Each end of a slope mower's axle beam carries a hydraulic wheel motor. This part joins the two.

- Beam: square hollow section, 100 × 100 × 4 mm, S355, cut square.
- Motor: flat face of 220 mm diameter, four M16 threads on a 184 mm circle at 45 degrees to the beam's sides.
- Hose studs stand out of the motor's face toward the beam, 80 mm behind the axis: two at 19 mm above and below it, with 22 mm hexagons, and two at 44 mm, with 14 mm hexagons. The hexagons are 8 mm high. A thin sensor lead leaves between the inner two.
- The inner studs are 26 mm long, and their hose nuts reach 13 mm over them.
- Loads: 1,450 Nm of wheel torque, and 6.4 kN upward at 595 mm outboard of the beam's end.
- Mud, water and fertiliser.
- 160 a year.

The part has to spread a square tube onto a round bolt pattern and let five lines through. A flat disc does both, so it is laser-cut from S355 and welded to the beam, with no machining.

It is 12 mm thick. The hose nuts leave only 26 − 13 = 13 mm between the motor's face and their ends, so a thicker plate would close round them and take the spanner's room.

The bolts take 1,450 / 0.092 / 4 = 3.9 kN each from the torque. From the wheel's load, the lower two take 6.4 × 595 / 260 = 14.6 kN each, which is light for M16. Their holes are 17.5 mm.

Two overlapping slots, 28 and 18 mm wide, clear the hexagons across their corners and leave a way for the sensor lead. The wide slot's inner edge stays 16 mm from the beam's wall, which leaves room for the weld. The 84 mm hole in the middle lies inside the beam's walls and takes out 0.5 kg.

CAD program (CadQuery, mm):

```python
"""Motor flange."""

import cadquery as cq

CLEAR = {3: 3.4, 4: 4.5, 5: 5.5, 6: 6.6, 8: 9, 10: 11, 12: 13.5, 14: 15, 16: 17.5}
MOTOR_FLANGE_T, MOTOR_D, MOTOR_PCD = 12, 220, 184
MOTOR_PORT_R = 80
MOTOR_LOOP = 19
MOTOR_PILOT = 44

result = (
    cq.Workplane("XY")
    .circle(MOTOR_D / 2)
    .extrude(MOTOR_FLANGE_T)
    .faces(">Z")
    .workplane()
    .hole(84)
    .polarArray(MOTOR_PCD / 2, 45, 360, 4)
    .hole(CLEAR[16])
)
for y, w in ((MOTOR_LOOP, 28), (MOTOR_PILOT, 18)):
    result = result.pushPoints([(MOTOR_PORT_R, 0)]).slot2D(2 * y + w, w, 90).cutThruAll()
```
